Two of these, 40,000 a year, grip the camshaft sprockets in a timing-belt locking tool. Take as datum the axis of an M5 bolt where it crosses the sprocket's front face. The sprocket's axis is parallel, 34 to 62 mm away depending on size, and its belt grooves, 3 mm deep, offer a pair about 61 mm apart across the line of centres. In front, a flat nylon bar 24 mm wide crosses the bolt, must clear 8 mm high bolt heads on the sprocket, and ends 11 mm past the bolt on the sprocket's side at one of the two parts, and 11 to 75 mm past it at the other, which slides along the bar; the bolt reaches 9.5 mm below the bar. It pulls the part against the bar with 1,300 N, and friction of 0.2 must then hold 3 N m of twist: the tool must stand 3.5 N m, and the bolt's thread takes only 0.5 N m of it before it unscrews. One groove may push with 220 N. An identical part stands back to back with it, bolts as little as 31 mm apart, and there is 25 mm of depth behind the face. Expect oil and 80 °C.

Nylon won't scratch a sprocket, and one moulding can combine block, arms and teeth, so this is PA6-GF30 moulded round a steel M5 flange nut.

The block is 10 mm deep, which lifts the bar over the bolt heads. The nut sits flange up under a 3.5 mm roof. Its flange spreads 1,300 N over 76 mm², or 17 MPa, and the bolt ends 0.5 mm inside the underside.

A 0.15 mm recess round the bolt moves the grip out to lands 8 to 18 mm from it. To balance about the bolt, those on the sprocket's side take some 60% of the pull, at 11 mm on average, and those on the far side 40%, at 14 mm. That makes 0.6 x 11 + 0.4 x 14 = 12 mm, and 0.2 x 1,300 x 0.012 = 3.1 N m against the 3 N m needed. Little is left over, and a bar that bows presses on the lands' inner edges and holds less, so the first mouldings must be twisted to 3.5 N m in the tool, both ways.

Two arms carry blades that reach 20 mm behind the face. Each has an upright tooth with a crest of about 0.8 mm radius, aimed diagonally in toward the sprocket, with room beside its root for the sprocket's crests. The blade's back tapers 9° for narrow gaps, and a 1.8 mm web braces each arm.

The block is cored from below to 2.5 mm walls and 2 mm ribs. The arms' roots stay solid. Draft runs both ways from the underside, where the mould parts.

CAD program (CadQuery, mm):

```python
"""Jaw."""

import cadquery as cq
from math import cos, radians, sin, sqrt, tan

DRAFT, EDGE_R = 1.5, 0.5
HEX_AF = 8
NUT_H, FLANGE_D, FLANGE_T, FLANGE_SLOPE_H = 5, 11.8, 1, 0.8
FLOOR_R = 0.3
JAW_H, JAW_BACK, JAW_FRONT, JAW_DRAFT, JAW_EDGE_R = 10, -14.5, 9, 2, 0.7
SWELLING_D, SWELLING_R = 21, 5
RECESS_X, RECESS_L, RECESS_W, RECESS_DEPTH = -2, 23, 19, 0.15
SHOULDER_Y, SHOULDER_ANGLE, SHOULDER_R, NOTCH_R = 17, 25, 4.5, 7.5
KNEE_Y, KNEE_R = 36.5, 8
ARM_ANGLE, ARM_L, ARM_T, TIP_R = 35, 10, 5.5, 1.1
WEB_T, WEB_X, WEB_R = 1.8, -2.5, 1.2
BLADE_H, BLADE_FROM, BLADE_R = 20, 25.5, 0.8
HEEL_W, HEEL_R = 2, 3
BLADE_DRAFT, BLADE_TAPER, BLADE_LEDGE = 1, 9, 0.1
TOOTH, HOLLOW = (-3, 28.7), (-5.7, 33.8)  # set in to span seven sprocket pitches of 9.525 or eight of 8
BEAD = (-4.5, 37.3)
RELIEF, GULLET = (-11.2, 33.6), (-10.2, 35.8)  # root of the tooth, clear of the sprocket's crests
CREST, FLARE_R, FLARE_H = (-5, 30.7), 1.3, 1  # middle of the rounded crest, and the cone on it
GRIP_AT, GRIP_W, GRIP_R = (3.5, 7.7), 2, 0.7
GRIP_PROUD, GRIP_UP, GRIP_DOWN = 1.2, 6.5, 4.5
JAW_WALL, JAW_ROOF, JAW_RIB, JAW_RIB_PITCH = 2.5, 3.5, 2, 11
CORE_END, CORE_R = 21, 1.5  # the arms' roots beyond it stay solid
NUT_BOSS_D, NUT_PIN_D = 15.5, 6.5
NUT_SEAT = JAW_H - JAW_ROOF


def rounded(outline, corners):
    """An outline drawn from the first corner to the last, rounded at those between, which are (x, y, radius)."""
    outline = outline.moveTo(*corners[0][:2])
    for before, corner, after in zip(corners, corners[1:], corners[2:]):
        at = cq.Vector(*corner[:2])
        back = (cq.Vector(*before[:2]) - at).normalized()
        on = (cq.Vector(*after[:2]) - at).normalized()
        reach = corner[2] / tan(back.getAngle(on) / 2)
        start, end = at + back * reach, at + on * reach
        outline = outline.lineTo(start.x, start.y).tangentArcPoint((end.x, end.y), relative=False)
    return outline.lineTo(*corners[-1][:2])


def inset(corners, amounts, z):
    """The corners of a counterclockwise polygon at height z, each side moved in by its own amount."""
    sides = [(cq.Vector(*b) - cq.Vector(*a)).normalized() for a, b in zip(corners, corners[1:] + corners[:1])]
    moved = []
    for i, (x, y) in enumerate(corners):
        turn = sides[i - 1].cross(sides[i]).z
        shift = (sides[i] * amounts[i - 1] - sides[i - 1] * amounts[i]) * (1 / turn)
        moved.append(cq.Vector(x, y, z) + shift)
    return moved


def on_arm(along, across):
    """A point of the jaw's plan, measured from the knee along the arm's back and across the arm."""
    a = radians(ARM_ANGLE)
    return JAW_BACK + along * sin(a) + across * cos(a), KNEE_Y + along * cos(a) - across * sin(a)


def on_shoulder(x, inset=0):
    """The point at x on the block's slanted shoulder, or on a line inset from it."""
    a = radians(SHOULDER_ANGLE)
    return x, SHOULDER_Y + (JAW_FRONT - x) * tan(a) - inset / cos(a)


def upright(edge):
    """Whether an edge runs along the pull."""
    return abs(edge.tangentAt(0).z) > 0.8


def jaw_blade():
    """The blade under one arm, with its tooth."""
    heel = BLADE_FROM - HEEL_R
    plan = [(JAW_BACK, heel), (JAW_BACK + HEEL_W, heel), RELIEF, TOOTH, HOLLOW, BEAD, GULLET,
            on_arm(ARM_L, ARM_T), on_arm(ARM_L, 0), on_arm(0, 0)]

    # The back tapers, so that the blade slips in between close sprockets
    slopes = [BLADE_DRAFT] * 8 + [BLADE_TAPER, BLADE_DRAFT]
    top = inset(plan, [-BLADE_LEDGE] * len(plan), 0)
    foot = inset(plan, [BLADE_H * tan(radians(slope)) - BLADE_LEDGE for slope in slopes], -BLADE_H)
    outlines = [top, foot] + [[top[i - 1], top[i], foot[i], foot[i - 1]] for i in range(len(plan))]
    faces = [cq.Face.makeFromWires(cq.Wire.makePolygon(points, close=True)) for points in outlines]
    blade = cq.Workplane(obj=cq.Solid.makeSolid(cq.Shell.makeShell(faces)))
    blade = (
        blade.edges()
        .filter(lambda e: upright(e) and e.Center().y > BLADE_FROM and e.Center().x > JAW_BACK + 1)
        .fillet(BLADE_R)
    )
    blade = (
        blade.edges()
        .filter(lambda e: upright(e) and e.Center().y > BLADE_FROM and e.Center().x < JAW_BACK + 1)
        .fillet(KNEE_R)
    )

    # The inner end is cut back to a round heel, which blends the blade into the block
    room = (
        rounded(cq.Workplane("YZ"), [(BLADE_FROM + BLADE_H * tan(radians(BLADE_DRAFT)), -BLADE_H),
                                     (BLADE_FROM, 0, HEEL_R), (0, 0)])
        .lineTo(0, -BLADE_H)
        .close()
        .extrude(2 * JAW_BACK)
    )
    blade = blade.cut(room).faces("<Z").edges().fillet(EDGE_R)

    # A small cone blends the tooth's crest into the web
    flare = cq.Solid.makeCone(EDGE_R, FLARE_R, FLARE_H, cq.Vector(*CREST, -FLARE_H))
    return blade.union(cq.Workplane(obj=flare))


def jaw_grips():
    """The two ribs on the back of one arm, fattest at the parting line."""
    section = cq.Sketch().rect(ARM_T / 2, GRIP_W).vertices().fillet(GRIP_R)
    plan = cq.Workplane("XY", origin=(ARM_T / 4, 0, 0)).placeSketch(section)
    grip = (
        plan.extrude(GRIP_UP, taper=DRAFT)
        .union(plan.extrude(-GRIP_DOWN, taper=DRAFT))
        .faces("<Z or >Z")
        .edges()
        .fillet(GRIP_R / 2)
        .val()
    )
    places = [cq.Location(cq.Vector(*on_arm(along, -GRIP_PROUD)), cq.Vector(0, 0, 1), -ARM_ANGLE)
              for along in GRIP_AT]
    return cq.Workplane(obj=cq.Compound.makeCompound([grip.moved(place) for place in places]))


def jaw_hollow():
    """The plan of the room that is cored out of the block."""
    back, front = JAW_BACK + JAW_WALL, JAW_FRONT - JAW_WALL
    corners = [on_shoulder(front, JAW_WALL), on_shoulder(back, JAW_WALL)]
    corners += [(x, -y) for x, y in reversed(corners)]
    return cq.Sketch().polygon(corners + corners[:1]).rect(-2 * JAW_BACK, 2 * CORE_END, mode="i")


def make_nut():
    slope = cq.Solid.makeCone(FLANGE_D / 2, HEX_AF / 2 - EDGE_R, FLANGE_SLOPE_H, cq.Vector(0, 0, FLANGE_T))
    return (
        cq.Workplane("XY")
        .polygon(6, HEX_AF / cos(radians(30)))
        .extrude(NUT_H)
        .union(cq.Workplane("XY").circle(FLANGE_D / 2).extrude(FLANGE_T))
        .union(cq.Workplane(obj=slope))
    )


# The shoulder meets the inner side of the arm in the notch
x, y = on_arm(0, ARM_T)
climb = cos(radians(ARM_ANGLE)) + sin(radians(ARM_ANGLE)) * tan(radians(SHOULDER_ANGLE))
notch = on_arm((on_shoulder(x)[1] - y) / climb, ARM_T)

corners = [(*on_shoulder(JAW_FRONT), SHOULDER_R), (*notch, NOTCH_R), (*on_arm(ARM_L, ARM_T), TIP_R),
           (*on_arm(ARM_L, 0), TIP_R), (*on_arm(0, 0), KNEE_R)]
corners += [(x, -y, r) for x, y, r in reversed(corners)]

# The swelling round the bolt runs out into the front
swelling_x = JAW_FRONT + SWELLING_R
swelling_y = sqrt((SWELLING_D / 2 + SWELLING_R) ** 2 - swelling_x ** 2)
share = SWELLING_D / (SWELLING_D + 2 * SWELLING_R)
jaw = (
    rounded(cq.Workplane("XY"), [(JAW_FRONT, swelling_y), *corners, (JAW_FRONT, -swelling_y)])
    .tangentArcPoint((swelling_x * share, -swelling_y * share), relative=False)
    .tangentArcPoint((swelling_x * share, swelling_y * share), relative=False)
    .tangentArcPoint((JAW_FRONT, swelling_y), relative=False)
    .close()
    .extrude(JAW_H, taper=JAW_DRAFT)
    .faces(">Z")
    .edges()
    .fillet(JAW_EDGE_R)
)

# A web over each tooth braces the arm and blends into the notch
web = (
    rounded(cq.Workplane("XY"), [on_shoulder(WEB_X, JAW_WALL / 2), (*BEAD, BLADE_R), on_arm(ARM_T / 2, ARM_T / 2)])
    .lineTo(JAW_BACK + JAW_WALL, BLADE_FROM)
    .close()
    .extrude(WEB_T, taper=JAW_DRAFT)
)
jaw = jaw.union(web).union(web.mirror("XZ"))
jaw = (
    jaw.edges()
    .filter(lambda e: abs(e.Center().z - WEB_T) < 0.01 and e.Center().x < -4 and abs(e.Center().y) < KNEE_Y)
    .fillet(WEB_R)
)

# The top is recessed round the bolt, so that the bar grips it far out, where friction holds most;
# the floor of the recess backs the bar up when the bolt is overtightened
jaw = jaw.cut(
    cq.Workplane("XY", origin=(RECESS_X, 0, JAW_H))
    .slot2D(RECESS_L, RECESS_W, 90)
    .extrude(-RECESS_DEPTH, taper=JAW_DRAFT)
)

for feature in (jaw_blade(), jaw_grips()):
    jaw = jaw.union(feature).union(feature.mirror("XZ"))

# The block is cored from below, between ribs and the nut's boss
cores = (
    jaw_hollow()
    .circle(NUT_BOSS_D / 2, mode="s")
    .push([(0, -JAW_RIB_PITCH), (0, 0), (0, JAW_RIB_PITCH)])
    .rect(-2 * JAW_BACK, JAW_RIB, mode="s")
    .reset()
    .vertices()
    .fillet(CORE_R)
)
jaw = jaw.cut(
    cq.Workplane("XY")
    .placeSketch(cores)
    .extrude(JAW_H - JAW_ROOF, taper=DRAFT)
    .faces(">Z")
    .edges()
    .fillet(FLOOR_R)
)

# Moulded round the flange nut, which stands flange up on a core pin
jaw = jaw.cut(make_nut().rotate((0, 0, 0), (1, 0, 0), 180).translate((0, 0, NUT_SEAT)))
jaw = jaw.cut(cq.Workplane("XY").circle(NUT_PIN_D / 2).extrude(JAW_H))

result = jaw
```
